We need the piece that passes a thrust bearing's load into a round cross pin at a jack's elbow.

Datum is the pin's axis. The pin is 19.5 mm in diameter with a 12.5 mm cross hole, through which a 12 mm screw journal turns. On the screw, outboard of the pin, sits a needle bearing 26 mm across. Its fixed race is only 1 mm thick and must lie on a flat, firm face.

Two arm ears swing beside the piece, 23 mm apart inside, with a 14 mm radius about the pin. Two more lie outside them with a 14.5 mm radius. The bearing must not touch any of them.

The push is up to 21 kN along the screw, and the piece stays still while the screw turns. Grease is present. One per jack, 200,000 a year.

A flat face on one side and a hollow on the other turn the bearing's ring load into contact along the pin. The hollow has the pin's own radius, 9.75 mm, and wraps 3.75 mm deep, which also stops the block from turning with the screw.

The flat face stands 14.8 mm from the pin's axis. That keeps the bearing 0.8 mm clear of the inner ears, which it overlaps sideways. The disc is 26 mm across like the race, but cut to 22.4 mm between the ears, for 0.3 mm of play a side. A 12.2 mm bore passes the journal.

The load is compression: 21 kN over about 220 mm² of projected contact is 95 MPa. Sintered steel carries this. Every face can be pressed along the screw's axis, so at this volume the block needs no machining.

CAD program (CadQuery, mm):

```python
"""Thrust block. About the trunnion pin (along y): its hollow back lies on the pin, its flat face seats the bearing."""

import cadquery as cq

SIDE_PLAY = 0.3  # between painted walls
ARM_T = 2.5
UPPER_W = 28
EAR_R = 14.5
PIN_D = 19.5
INSIDE_W = UPPER_W - 2 * ARM_T
BLOCK_W, BLOCK_BORE, BLOCK_BACK = INSIDE_W - 2 * SIDE_PLAY, 12.2, 6
SEAT_X = EAR_R + SIDE_PLAY  # from the pin to the bearing, which clears the ears
BEARING_D = 26

result = (
    cq.Workplane("YZ")
    .workplane(offset=BLOCK_BACK)
    .circle(BEARING_D / 2)
    .circle(BLOCK_BORE / 2)
    .extrude(SEAT_X - BLOCK_BACK)
    .intersect(cq.Workplane("XY").box(2 * BEARING_D, BLOCK_W, 2 * BEARING_D))
    .cut(cq.Workplane("XZ").circle(PIN_D / 2).extrude(BLOCK_W, both=True))
)
```
